To turn the screw of a hand press, the user pushes a ball knob at the end of this arm, sideways, with 50 N and at worst 75 N, which must not bend it for good. The arm joins a hub, whose M10 x 1 hole opens 19 mm from the screw's axis and is threaded 13 mm deep, to the knob, whose flat face is 140.5 mm from that axis and has a 14 mm deep M10 coarse thread; the knob's centre is at 156 mm. Each press has three, so 30,000 are needed a year, with a surface that stands wet hands and juice.

Both neighbours take a 10 mm thread, so a straight 10 mm bright rod needs no turning down. It is cut to length, and a die head cuts the threads on its ends. At 30,000 a year that saves a lathe operation on every arm.

The length is 121.5 mm between hub and knob plus 11 mm in each, or 143.5 mm. That leaves 2 mm of spare thread in the hub and 3 mm in the knob, so neither end bottoms.

Bending is greatest where the rod enters the hub. At 75 N the moment is 75 N x 137 mm = 10.3 Nm, and the thread's root, 8.8 mm across, sees 154 MPa. C45 yields at about twice that.

Both ends have a 0.5 mm chamfer to start the threads. The rod is chrome plated.

The part in FreeCAD (millimetres):

```python
"""Arm, along +Z from its hub end, which sits 8 mm from the screw's axis."""

import FreeCAD as App
import Part
from FreeCAD import Vector

HUB_D = 38
ARM_D = 10
ARM_THREAD = 11
KNOB_R = 156
KNOB_FLAT = 15.5
EDGE = 0.5  # broken edges
ARM_START = HUB_D / 2 - ARM_THREAD
KNOB_START = KNOB_R - KNOB_FLAT
ARM_L = KNOB_START + ARM_THREAD - ARM_START

arm = Part.makeCylinder(ARM_D / 2, ARM_L)
rims = [e for e in arm.Edges if isinstance(e.Curve, Part.Circle)]
result = arm.makeChamfer(EDGE, rims)
Part.show(result)
```
